A ball screw moves the slide of a surgical hand tool. Its nut has a threaded nose that passes through an eye in the slide's lug, and this part clamps it there.

- Nose: M8 × 0.75, standing 2.5 mm out of the eye's face.
- Eye: 8.2 mm hole, so the nut can find the screw's line before it is clamped.
- A step in the lug stands 5.4 mm from the screw's axis, and nothing may stand more than 2.5 mm off the eye's face.
- The 5 mm screw runs through the middle, so any tool has to reach round it.
- Thrust: up to 103 N, both ways.
- It must not work loose. Thread locker is allowed.
- 600 a year.

With only 2.5 mm of depth there is no room for a hexagon and a spanner, so this is a plain ring turned from the end. It is 2.4 mm thick and 10.4 mm across, which leaves 0.2 mm to the lug's step.

A slot 2 mm wide and 0.8 mm deep crosses the outer face. The nose ends 0.1 mm proud of the ring and fills the slot's middle, so the tubular key that fits it is bored 8.2 mm, to slip over nose and screw, and is at most 10.4 mm across, to pass the lug's step.

The thread has about three turns. Even if only half its length carries, 103 N over π × 8 × 1.2 = 30 mm² is 3.4 MPa, so the room sets the thickness and the load does not. The ring covers the 8.2 mm eye by at least 1 mm all round, less its small chamfer, wherever the nut settles.

Nothing in the ring's shape keeps it from working loose, so its thread is set with steam-proof thread locker.

Stainless 303 threads cleanly on the lathe, and the ring is parted off the bar finished.

CAD program (CadQuery, mm):

```python
"""Ring nut. Its origin lies on the screw's axis, in the slotted outer face; the eye's face is at x = 2.4."""

import cadquery as cq

EDGE = 0.3  # lead-in chamfer
NOSE_NUT_SLOT = (2, 0.8)
LUG_NECK = 10.4
NUT_OUTSIDE = dict(thread=(5.5, 8), body=(8.5, 10))
RING_NUT_OUTSIDE, RING_NUT_INSIDE = dict(ring=(2.4, LUG_NECK)), dict(thread=(2.4, NUT_OUTSIDE["thread"][1]))


def slotted(outside, inside, x, width, depth):
    """A round piece with a slot across its end at station x."""
    length, diameter = outside["ring"]
    bore = inside["thread"][1]
    return (
        cq.Workplane("YZ")
        .circle(diameter / 2)
        .circle(bore / 2)
        .extrude(length)
        .edges("%CIRCLE")
        .chamfer(EDGE)
        .cut(cq.Workplane("XY").box(2 * depth, 30, width).translate((x, 0, 0)))
    )


result = slotted(RING_NUT_OUTSIDE, RING_NUT_INSIDE, 0, *NOSE_NUT_SLOT)
```
